At the top and bottom of a 36 V battery pack, bare copper strips join the cell ends, and a metal case lies about 10 mm beyond them behind a foam pad. This part keeps copper and case apart if the foam wears or shifts, at up to 42 V. Measured from the block's middle, the strips reach 98 mm to each side and 78 lengthwise; narrow sensing tabs run on to 93, and two 10 mm wide lead tabs to 101, whose tips must stay free for soldered leads. Four posts or screw heads, up to 7.1 mm across, pass through at ±70 sideways and ±87 lengthwise. This part has 207 x 191 mm of room and must not feed a fire. Two go into each pack, so 120 a year.

Only insulation is asked, and the foam presses the part flat, so a film is enough. I take 0.5 mm flame-retardant polycarbonate: far more than 42 V needs electrically, but tough enough to resist a burr or a solder point. It is cut flat from sheet, without a die.

The outline is 203 x 190 with 6 mm corners. It runs 3.5 mm past the strips at the sides and 2 mm past the sensing tabs, and still fits the case. The lead tabs stick out by 6 mm, which leaves their tips free for the leads.

Four 9 mm holes pass the posts with about 1 mm all round, so the film drops on without catching. They keep 3.5 mm from the neighbouring sensing tabs. The plate is symmetrical both ways, so the same film serves top and bottom and cannot be fitted wrongly.

The part in FreeCAD (millimetres):

```python
"""Cell insulator. Flame-retardant film over the buses of each side."""

import FreeCAD as App
import Part
from FreeCAD import Vector

CORNERS = [(1, -1), (-1, -1), (1, 1), (-1, 1)]
CELL_PITCH = 20
SERIES = 10
HOLDER_L = 186
FILM_T = 0.5
PILLARS = [(sx * 70, sy * 87) for sx, sy in CORNERS]
BLOCK_L = SERIES * CELL_PITCH + 3
FILM_W = HOLDER_L + 4

film = Part.makeBox(BLOCK_L, FILM_W, FILM_T, Vector(-BLOCK_L / 2, -FILM_W / 2, 0))
corner_edges = [
    e for e in film.Edges
    if abs(e.Vertexes[0].Z - e.Vertexes[1].Z) > FILM_T / 2
]
film = film.makeFillet(6, corner_edges)

holes = [Part.makeCylinder(4.5, FILM_T + 2, Vector(x, y, -1)) for x, y in PILLARS]
result = film.cut(holes)
Part.show(result)
```
